- Earth terminal on the rear panel of a mains-powered controller. The site's earth lug goes on outside with an M4 screw; two internal earth wires join it behind.
- The panel is 1.5 mm thick. Its hole is 4.3 mm across with a flat 1.45 mm from the centre.
- Stacked behind the panel: M4 flange nut 4.6 mm, two lugs of 0.8 mm, spring washer 0.9 mm, M4 nut 3.2 mm.
- The outside screw reaches 5.7 mm into the post when no lug is fitted.
- A screw head 3.4 mm high sits 13 mm below the axis; the lug's tail may hang over it.
- The whole earth path must stay under 0.1 ohm. The screw is tightened to 1.2 Nm.
- Clean indoor air. Quantity: 1,000 a year.

The installer drives a screw into this post with no access to the nut behind, so the post itself must not turn. A flat 0.7 mm deep along the whole stud meets the flat in the panel's hole.

It is turned from C360 brass and nickel plated. Brass threads cleanly and conducts well: 22 mm of length at about 7 mm² is 6.6e-8 × 0.022 / 7e-6 = 0.0002 ohm, a small share of the 0.1 ohm.

- **Stud:** the panel and the stack behind it add up to 1.5 + 4.6 + 1.6 + 0.9 + 3.2 = 11.8 mm. A 13 mm stud leaves 1.2 mm showing. Its thread starts 1.3 mm from the shoulder, still inside the panel, so the nut can seat fully.
- **Body:** 7 mm across, which leaves a 1.5 mm wall round the M4 thread. Its 9 mm height holds a lug 5.6 mm above the nearby screw head.
- **Bore:** threaded 6.8 mm deep, so the screw clamps before it bottoms.

The model, in OpenSCAD:

```openscad
// Earth post.

$fn = 96;

PITCH = 0.7;
D_FLAT = 0.7;
EARTH_POST_D = 7;
EARTH_POST_L = 9;
EARTH_STUD_L = 13;
EARTH_STUD_D = 4;
POST_CHAMFER = 0.3;
POST_BORE = 6.8;
POST_PILOT = 7.9;
EARTH_POST_OUTLINE = [
    [EARTH_POST_D / 2, 0],
    [EARTH_POST_D / 2, EARTH_POST_L - POST_CHAMFER],
    [EARTH_POST_D / 2 - POST_CHAMFER, EARTH_POST_L]
];
eps = 0.01;

// A hole of radius r and the given depth, down from z = 0.
module hole(r, depth) {
    translate([0, 0, -depth])
        cylinder(r = r, h = depth + eps);
}

// A turned post with a threaded stud and a tapped top; its shoulder lies on z = 0.
module post(outline, stud, d) {
    r = d / 2;
    top = outline[len(outline) - 1][1];
    difference() {
        rotate_extrude()
            polygon(concat(
                [[0, -stud], [r - 0.5, -stud], [r, 0.5 - stud], [r, 0]],
                outline,
                [[0, top]]
            ));
        translate([0, 0, top]) {
            hole(r, POST_BORE);
            hole(r - PITCH / 2, POST_PILOT);
        }
    }
}

difference() {
    post(EARTH_POST_OUTLINE, EARTH_STUD_L, EARTH_STUD_D);
    // Flat along the stud, up to the shoulder.
    translate([EARTH_STUD_D / 2 - D_FLAT, -EARTH_STUD_D / 2, 0])
        mirror([0, 0, 1])
            cube([2 * D_FLAT, EARTH_STUD_D, EARTH_STUD_L + eps]);
}
```
